- Keeps weather and cabinet air apart in an air conditioner; carries its coils and fans.
- Datum: middle of the case floor; y toward the weather, z up. Inside: x ±222.7, y ±99.2, z 0 to 748.
- Floor and roof have flanges inside the sides: 1.2 thick up to z 18, and 0.8 thick from z 729 up. Outside, the door's gasket rings the case at y -69 to -66.
- Rivets to the sides at (y, z) (-41.5, 63), (-7.5, 329), (23, 522), (50, 693); to floor y -55 and roof y 59, x 0, ±150.
- Weather side: compressor, 102 across, at (90, 40); one foot, 30 wide and with its stud 34 high, reaches forward to y -45.
- Cabinet side: drip tray 78 deep, underside z 74, draining at x -90, -30, y -34 into the weather side.
- M4 mountings, upright at y -19: evaporator x -201, 169, z 119, 254; outer fan x -150, -30, z 106.
- M4 mountings, leaning 9° back: outer fan z 337; condenser x -201, 169, z 472, 669; inner fan x -124, -64, z 492, 689; control box x 121, 149, z 437, 689.
- Two rails, 430 long and 0.8 thick, are welded across the cabinet face at z 492 and 689, under the inner fan's feet and the control box's upper ones.
- Pipes, 10 and 2.6, cross near x 203, z 258.
- Leads cross in two grommets, holes 16, at (x, z) (50, 353), (195, 408).
- Cable tie mounts, one rivet each, at (x, z) (-35, 615), (55, 655), (-22, 219), (15, 333), (160, 373), (172, 299), (205, 472), (193.5, 300).

One sheet does the whole job, because every joint between weather and cabinet would be another seam to seal. It is 0.8 mm galvanised steel, punched and bent.

From the roof it leans at 9° down to a knee, then drops upright. This follows the two sets of mountings and clears the compressor. Under the tray it steps 45 mm forward as a shelf, then goes down to a foot on the floor. The drains can so pass through the shelf into the weather side.

Flanges 18 mm wide take the rivets at roof, floor and sides. The side flanges stop short of the folds, and the open corners are left to the sealant. The pipes need a slot 30 mm wide and high, open to the right edge, so that finished pipework can slide in sideways.

Seven ribs, 3 mm high and 40 mm apart, stiffen the large leaning field behind the condenser against drumming.

CAD program (build123d, mm):

```python
"""Partition. Its origin lies on the knee's cabinet face, at (0, -19, 313.8) from the brief's datum.
Heights such as KNEE_Z count from 36.2 below that datum."""

import math
from build123d import *

WIDTH, HEIGHT, DEPTH = 450, 750, 200  # over all that passes the door's cut-out, the rear panel's returns too
BOTTOM = 35  # the body's underside, on the floor of its packing cap
TOP = BOTTOM + HEIGHT
T_DRAWN = 0.6
T = 0.8
T_HEAVY = 1.2
LIP, TAB = 19.5, 18  # return lips of the case; flanges of the inner sheets
REAR_PLAY = 0.7  # each side, between the case and the rear panel's returns, for coats and bends
CASE_W = WIDTH - 2 * (T + REAR_PLAY)  # over the two sides
SIDE, FRONT, REAR = CASE_W / 2, -DEPTH / 2, DEPTH / 2
RIB_W, RIB_H, RIB_R = 8, 3, 3  # one tool embosses the ribs of base pan and partition
RIVET_HOLE = 3.3
GROMMET_HOLE = 16
M4_WIDE = 5
NUT_HOLE = 6
LEAN, KNEE_Y, KNEE_Z = 9, -19, 350
SIN, COS, TAN = (f(math.radians(LEAN)) for f in (math.sin, math.cos, math.tan))
WALL_TOP_Y = KNEE_Y + (TOP - T - KNEE_Z) * TAN
WALL_RIVETS, WALL_FLANGE_END = (17, 212, 385), 415
SHELF_Z, SHELF_RIVET_Y, SHELF_FLANGE = 108, -41.5, 38
FLOOR_Z = BOTTOM + T_HEAVY
APRON_Y, APRON_FLANGE, APRON_NOTCH = -64, (60, 88), 3.5  # from the shelf down to the floor, outside the door's gasket
WALL_TOP_RIVET_X = (-150, 0, 150)
WALL_RIBS, WALL_RIB_PITCH, WALL_RIB_L, WALL_RIB_START = 7, 40, 330, 160
PIPE_SLOT, PIPE_SEAL = (30, 30), (38, 46, 3)
TUBE_PITCH = 25
ROW_PITCH = TUBE_PITCH * math.sin(math.radians(60))
PACK, PACKS = 50, 7
COIL_X, COIL_LENGTH = -191, PACK * PACKS
EVAPORATOR_Y, EVAPORATOR_Z, EVAPORATOR_TUBES, EVAPORATOR_LEAN = -54, 133, 7, 6  # its foot stands back, over the middle of the tray
CONDENSER_Y, CONDENSER_Z, CONDENSER_TUBES = 74, 460, 12
BELL_START = 5
CHEEK_SCREW = 10  # from the fins' end to the screws
INNER_FAN_AT = (-94, 646)
OUTER_FAN_AT = (-90, 258)
BRACKET_SCREWS = 60
INNER_FEET, OUTER_FEET = (180, 380), (24, -208)
OUTER_SCREWS = 120
COMPRESSOR_X = 90
ACCUMULATOR_OUT = 78
SUCTION_R = 20
CAPILLARY_R = 36.5
CAPILLARY_PITCH = 3
CAPILLARY_TURNS = 3.25
CAPILLARY_TIES = (180, 15)
TIE_SPANS = [int(CAPILLARY_TURNS - angle / 360) * CAPILLARY_PITCH for angle in CAPILLARY_TIES]
SUCTION_X = COMPRESSOR_X + ACCUMULATOR_OUT + 2 * SUCTION_R
TRAY_PAD_T = 2
TRAY_FLOOR = SHELF_Z + TRAY_PAD_T + T_DRAWN
DRAIN_X, DRAIN_Y = (-90, -30), -34  # drain and overflow open under the tray's seal, which turns a jet from below back into the tray
SPOUT_L = 18
BOX_AT = (137, 591)
BOX_H = 332
CARRIER_X = 135
CARRIER_FEET = (125, INNER_FEET[1])
CARRIER_SCREWS = 28
ANCHOR_REACH = 10
TRUNK_Y = -82
BOTH, BACK = (-1, 1), Rot(180, 0, 0)


def facing_front(x, z, y=FRONT):
    return Plane((x, y, z), x_dir=(1, 0, 0), z_dir=(0, -1, 0)).location


def facing_rear(x, z, y=REAR):
    return Plane((x, y, z), x_dir=(-1, 0, 0), z_dir=(0, 1, 0)).location


def facing_side(way, x, y, z):
    return Plane((x, y, z), x_dir=(0, way, 0), z_dir=(way, 0, 0)).location


def on_wall(x, along, warm=False):
    """A place on the partition's cold or warm face."""
    place = facing_front(x, KNEE_Z, KNEE_Y) * Rot(-LEAN if along > 0 else 0, 0, 0) * Pos(0, along)
    return place * Pos(0, 0, -T) * Rot(0, 180, 0) if warm else place


def on_frame(x, along):
    """A place on the cold face, or on the rail that lies there."""
    return on_wall(x, along) * Pos(0, 0, T if along in INNER_FEET else 0)


def raised(places, by):
    return [place * Pos(0, 0, by) for place in places]


def tubes(count, from_top):
    """A coil's tubes in the order in which the refrigerant passes them, against the air."""
    front = [(-ROW_PITCH / 2, (k + 0.75) * TUBE_PITCH) for k in reversed(range(count))]
    back = [(ROW_PITCH / 2, (k + 0.25) * TUBE_PITCH) for k in range(count)]
    return front + back if from_top else back + front


PARTITION = Pos(0, KNEE_Y, KNEE_Z)
WALL_RIVET_AT = [tuple((on_wall(0, along) * Pos(0, 0, -TAB / 2)).position)[1:] for along in WALL_RIVETS] + [(SHELF_RIVET_Y, SHELF_Z - TAB / 2)]
WALL_SIDE_RIVETS = [facing_side(s, s * SIDE, y, z) for s in BOTH for y, z in WALL_RIVET_AT]
WALL_TOP_RIVETS = [Pos(x, WALL_TOP_Y + TAB / 2, TOP) for x in WALL_TOP_RIVET_X]
WALL_FOOT_RIVETS = [Pos(x, APRON_Y + TAB / 2, BOTTOM) * BACK for x in WALL_TOP_RIVET_X]
INNER_FOOT_HOLES = [on_frame(INNER_FAN_AT[0] + s * BRACKET_SCREWS / 2, along) for along in INNER_FEET for s in BOTH]
OUTER_FOOT_HOLES = [on_wall(OUTER_FAN_AT[0] + s * OUTER_SCREWS / 2, along, True) for along in OUTER_FEET for s in BOTH]
EVAPORATOR_FOOT, CONDENSER = facing_side(1, COIL_X, EVAPORATOR_Y, EVAPORATOR_Z), facing_side(1, COIL_X, CONDENSER_Y, CONDENSER_Z)
EVAPORATOR = EVAPORATOR_FOOT * Rot(0, 0, EVAPORATOR_LEAN)
COIL_END = Pos(0, 0, COIL_LENGTH)
COIL_MIDDLE = COIL_X + COIL_LENGTH / 2
EVAPORATOR_RUN, CONDENSER_RUN = tubes(EVAPORATOR_TUBES, True), tubes(CONDENSER_TUBES, False)
EVAPORATOR_IN, EVAPORATOR_OUT, CONDENSER_IN, CONDENSER_OUT = ((coil * COIL_END * Pos(*run[k], BELL_START)).position
                                                              for coil, run in ((EVAPORATOR, EVAPORATOR_RUN), (CONDENSER, CONDENSER_RUN)) for k in (0, -1))
CHEEK_SCREW_X = [COIL_MIDDLE + s * (COIL_LENGTH / 2 + CHEEK_SCREW) for s in BOTH]
EVAPORATOR_SCREWS = [on_wall(x, along, True) for x in CHEEK_SCREW_X for along in (-195, -60)]
CONDENSER_SCREWS = [on_wall(x, along) for x in CHEEK_SCREW_X for along in (160, 360)]
PASSAGE_Z = (EVAPORATOR_IN.Z + EVAPORATOR_OUT.Z) / 2
CAPILLARY_COIL = facing_side(1, SUCTION_X, CONDENSER_OUT.Y - CAPILLARY_R, EVAPORATOR_IN.Z + CAPILLARY_R) * BACK
COIL_TIES = [CAPILLARY_COIL * Rot(0, 0, angle) * Pos(CAPILLARY_R, 0, span / 2 + angle / 360 * CAPILLARY_PITCH) for angle, span in zip(CAPILLARY_TIES, TIE_SPANS)]
DRAINS, SPOUT_ENDS, OUTLETS = ([Pos(x, DRAIN_Y, z) for x in DRAIN_X] for z in (SHELF_Z, TRAY_FLOOR - SPOUT_L, BOTTOM))
BOX_BOTTOM = BOX_AT[1] - BOX_H / 2
CARRIER_FOOT_HOLES = [on_frame(CARRIER_X + s * CARRIER_SCREWS / 2, along) for along in CARRIER_FEET for s in BOTH]
WALL_NUTS, RAIL_NUTS = CARRIER_FOOT_HOLES[:2] + OUTER_FOOT_HOLES, INNER_FOOT_HOLES + CARRIER_FOOT_HOLES[2:]
WALL_SCREWS = EVAPORATOR_SCREWS + CONDENSER_SCREWS
MAINS_GROMMETS = [Pos(86, TRUNK_Y, BOX_BOTTOM) * BACK, on_wall(50, 40, True)]
SENSOR_GROMMET = on_wall(195, 95, True)
WALL_GROMMETS = [MAINS_GROMMETS[1], SENSOR_GROMMET]
UPRIGHT = Rot(0, 0, 90)  # a lead lies along the x axis of its bridge or anchor
ANCHORS = [on_wall(-35, 295), on_wall(55, 335), on_wall(-22, -105, True), on_wall(5, 20, True) * UPRIGHT, on_wall(170, 60) * UPRIGHT,
           on_wall(182, -15) * UPRIGHT, on_wall(195, 160, True) * UPRIGHT,
           on_wall(COIL_TIES[0].position.X, COIL_TIES[0].position.Z - KNEE_Z, True) * UPRIGHT.inverse()]
ANCHOR_HOLES = [place * Pos(0, ANCHOR_REACH) for place in ANCHORS]


def folded(points, t):
    """The section of folded sheet: points are the corners of one face, and the metal lies to their left."""
    near = [Vector(p) for p in points]
    ways = [(b - a).normalized() for a, b in zip(near, near[1:])]
    lefts = [Vector(-w.Y, w.X) for w in ways]
    far = [p + (a + b) * (t / (1 + a.dot(b))) for p, a, b in zip(near, lefts[:1] + lefts, lefts + lefts[-1:])]
    with BuildSketch() as profile:
        Polygon(*near, *reversed(far), align=None)
        for k in range(1, len(near) - 1):
            inner, outer = (far[k], near[k]) if ways[k - 1].cross(ways[k]).Z > 0 else (near[k], far[k])
            fillet(profile.vertices().sort_by_distance(inner)[0], t)
            fillet(profile.vertices().sort_by_distance(outer)[0], 2 * t)
    return profile.sketch


def channel(start, end, leg, t):
    """A U whose back lies on the x axis, from start to end."""
    return folded([(start, leg), (start, 0), (end, 0), (end, leg)], t)


def pierce(origin, places, d, reach=4):
    """Holes at places of the product, in the piece whose origin is given."""
    with Locations(*[origin.inverse() * place for place in places]):
        Cylinder(d / 2, 2 * reach, mode=Mode.SUBTRACT)


def emboss(places, length, t):
    """Ribs along y, at places on the underside of a sheet."""
    with BuildPart() as rib:
        with BuildSketch():
            RectangleRounded(RIB_W + 2 * RIB_H, length + 2 * RIB_H, RIB_R + RIB_H)
        extrude(amount=RIB_H, taper=45)
    with Locations(*raised(places, t)):
        add(rib.part)
    with Locations(*places):
        add(rib.part, mode=Mode.SUBTRACT)


half, apron, shelf, floor = SIDE - T, APRON_Y - KNEE_Y, SHELF_Z - KNEE_Z, FLOOR_Z - KNEE_Z
top = Vector(WALL_TOP_Y - KNEE_Y, TOP - T - KNEE_Z)
flanged = [(on_wall(0, 3, True) * Pos(0, 0, -T), WALL_FLANGE_END - 3),
           (on_wall(0, shelf + 3) * Pos(0, 0, -T), -shelf - 6),
           (Pos(0, SHELF_RIVET_Y - SHELF_FLANGE / 2, SHELF_Z) * Rot(0, 180, 0), SHELF_FLANGE),
           (facing_rear(0, APRON_FLANGE[0], APRON_Y), APRON_FLANGE[1] - APRON_FLANGE[0])]
with BuildPart() as wall:
    extrude(Plane.YZ * folded([top + (TAB, 0), top, (0, 0), (0, shelf), (apron, shelf), (apron, floor), (apron + TAB, floor)], T), amount=half - 2 * T, both=True)
    for start, length in flanged:  # the side flanges
        edge = PARTITION.inverse() * start
        extrude(edge * (Plane.XZ * channel(-half, half, TAB, T)), amount=length, dir=edge.y_axis.direction)
    with Locations(*[(s * SIDE, apron, floor) for s in BOTH]):
        Box(2 * APRON_NOTCH, 3 * TAB, 2 * LIP, mode=Mode.SUBTRACT)  # room for the base pan's end flanges
    with Locations((half, 0, PASSAGE_Z - KNEE_Z)):
        Box(2 * PIPE_SLOT[0], 4 * T, PIPE_SLOT[1], mode=Mode.SUBTRACT)  # the pipes slide in from the side
        Box(4 * T, 2 * TAB, PIPE_SEAL[1], mode=Mode.SUBTRACT)
    pierce(PARTITION, WALL_SIDE_RIVETS + WALL_TOP_RIVETS + WALL_FOOT_RIVETS + ANCHOR_HOLES, RIVET_HOLE)
    pierce(PARTITION, WALL_SCREWS, M4_WIDE)
    pierce(PARTITION, WALL_GROMMETS + DRAINS, GROMMET_HOLE)
    pierce(PARTITION, WALL_NUTS + RAIL_NUTS, NUT_HOLE)
    ribs = [PARTITION.inverse() * on_wall(COIL_MIDDLE, WALL_RIB_START + k * WALL_RIB_PITCH) * BACK * UPRIGHT for k in range(WALL_RIBS)]
    emboss(ribs, WALL_RIB_L, T)  # between the condenser's cheeks, so that the sheet doesn't drum

result = wall.part
```
